A folding knife should hang by its butt end from a pocket hem 1 to 3 mm thick, with little of the handle showing. Design the part that grips the hem. It sits on a flat plastic grip panel; measure x from the knife's pivot toward the butt, which ends at x = 103 mm, and heights from the panel's surface. The panel is about 19 mm wide at x = 40 and narrows to about 12 mm at x = 95.

Two M2 screws hold the part at x = 84 and 88.6 on the centre line. Their button heads are 3.5 mm across and 1.2 mm high, and a straight driver must reach them. The grip on a 3 mm hem should be about 6 N near x = 47. Height is limited to 8 mm. It is pulled on and off daily, in sweat and rain: 50,000 a year.

Hanging low means the spring has to fold back over its own foot near the butt. A 0.8 mm strip of stainless 420 is stamped, formed soft, then spring tempered and polished. The loop's outside is at x = 95 mm, so about 9 mm of handle shows above a thin hem. The clip is 7 mm high.

The outer strip covers the screws, so it has a 10.5 by 4.8 mm window that clears both heads for the driver. That window is also the weakest section: 5.7 N × 41.8 mm / 0.306 mm³ = 780 N/mm², against an estimated yield of 1,100.

The model shows the clip as formed, before it is screwed on. Formed to just touch the panel, it misses the grip by more than half: the strip gives about 0.85 N/mm, so a 3 mm hem is held with 0.85 × 3 = 2.6 N. So the loop is bent 4.5° further, which sets the free pad 3.7 mm below the panel's surface: 0.85 × (3 + 3.7) = 5.7 N.

On the knife, the pad rests on the panel between x = 43 and 47, and a tip raised 1.7 mm leads the cloth in. The width tapers from 7.8 mm at the loop to 6.4 mm. Inside bends are at least 1.2 mm, one and a half thicknesses, to avoid cracks.

The screw heads set the loop's height, since the cloth must pass over them. Under a clip 5 mm high, only about 1.4 mm passes. A thicker hem stops there, and the knife hangs higher, with about 21 mm of handle showing. That misses the need for hems up to 3 mm. So the loop is 2 mm higher: this adds 1.4 mm over the heads, and a 3 mm hem lifts the strip 0.2 mm more, so 1.4 + 1.4 + 0.2 = 3 mm passes. At 7 mm the clip is within the 8 mm allowed, and the higher loop costs only about 0.3 N of grip.

The model, in FreeCAD:

```python
"""Clip. z = 0 is the middle of the foot's thickness, 0.4 mm above the panel."""

import FreeCAD as App
import Part
from FreeCAD import Vector
from math import cos, radians, tan

BLADE_T, LINER_T, COVER_T = 2.6, 1.5, 2.7
WASHER_T = 0.5
GAP = BLADE_T + 2 * WASHER_T
Z_GAP = COVER_T + LINER_T
Z_LOCK = Z_GAP + GAP
Z_COVER = Z_LOCK + LINER_T
Z_TOP = Z_COVER + COVER_T
BUTT = (110, 0, 6)
SEAM_X = 24
M2_CLEAR = 2.3
CLIP_T = 0.8
CLIP_PATH = [(80.3, 0), (94.6, 0), (94.6, 6.2), (52.8, -0.7), (48, -3.7), (43, -4.1), (38.9, -2.7)]  # middle of the strip, before the panel lifts the pad to z = 0: (x, z)
CLIP_BENDS = [1.2, 1.2, 3, 1.2, 4]  # inside radii: twice the loop, the knee, the pad and the lead-in
CLIP_W, CLIP_TAPER = 7.8, 0.7  # at the loop; degrees a side
CLIP_FOOT_R, CLIP_TIP_R = 3.6, 3.1
WINDOW_X, WINDOW_L, WINDOW_W, CLIP_SCREW_PITCH = 86.3, 10.5, 4.8, 4.6
CLIP_SCREWS = [(WINDOW_X + side * CLIP_SCREW_PITCH / 2, 0) for side in (-1, 1)]


def clip_side(x):
    """Half the clip's width."""
    return CLIP_W / 2 - (CLIP_PATH[1][0] - x) * tan(radians(CLIP_TAPER))


corners = [Vector(x, 0, z) for x, z in CLIP_PATH]
foot, *_, tip = corners
side = [(x, clip_side(x)) for x in (SEAM_X, BUTT[0])]

edges = []
last = foot
for before, corner, after, bend in zip(corners, corners[1:], corners[2:], CLIP_BENDS):
    way_in, way_out = (corner - before).normalize(), (after - corner).normalize()
    half_turn = way_in.getAngle(way_out) / 2
    radius = bend + CLIP_T / 2
    setback = radius * tan(half_turn)
    start, end = corner - way_in * setback, corner + way_out * setback
    middle = corner + (way_out - way_in).normalize() * (radius / cos(half_turn) - radius)
    edges.append(Part.LineSegment(last, start).toShape())
    edges.append(Part.Arc(start, middle, end).toShape())
    last = end
edges.append(Part.LineSegment(last, tip).toShape())
path = Part.Wire(edges)

points = [Vector(x, -y, -Z_TOP) for x, y in side] + [Vector(x, y, -Z_TOP) for x, y in side[::-1]]
outline = Part.Face(Part.makePolygon(points + points[:1])).extrude(Vector(0, 0, 2 * Z_TOP))

section = Part.makePolygon([
    foot + Vector(0, y, z)
    for y, z in (
        (-CLIP_W, -CLIP_T / 2),
        (CLIP_W, -CLIP_T / 2),
        (CLIP_W, CLIP_T / 2),
        (-CLIP_W, CLIP_T / 2),
        (-CLIP_W, -CLIP_T / 2),
    )
])
clip = path.makePipeShell([section], True, False).common(outline)

for point, radius in (foot, CLIP_FOOT_R), (tip, CLIP_TIP_R):
    end_face = min(clip.Faces, key=lambda face: face.CenterOfMass.distanceToPoint(point))
    short_edges = [edge for edge in end_face.Edges if abs(edge.tangentAt(edge.FirstParameter).y) < 0.5]
    clip = clip.makeFillet(radius, short_edges)

screws = [
    Part.makeCylinder(M2_CLEAR / 2, 2 * CLIP_T, Vector(x, y, -CLIP_T))
    for x, y in CLIP_SCREWS
]

r = WINDOW_W / 2
x1, x2 = WINDOW_X - WINDOW_L / 2 + r, WINDOW_X + WINDOW_L / 2 - r
window = Part.Face(Part.Wire([
    Part.LineSegment(Vector(x1, -r, CLIP_T), Vector(x2, -r, CLIP_T)).toShape(),
    Part.Arc(Vector(x2, -r, CLIP_T), Vector(x2 + r, 0, CLIP_T), Vector(x2, r, CLIP_T)).toShape(),
    Part.LineSegment(Vector(x2, r, CLIP_T), Vector(x1, r, CLIP_T)).toShape(),
    Part.Arc(Vector(x1, r, CLIP_T), Vector(x1 - r, 0, CLIP_T), Vector(x1, -r, CLIP_T)).toShape(),
])).extrude(Vector(0, 0, Z_TOP))

result = clip.cut(screws + [window])
Part.show(result)
```
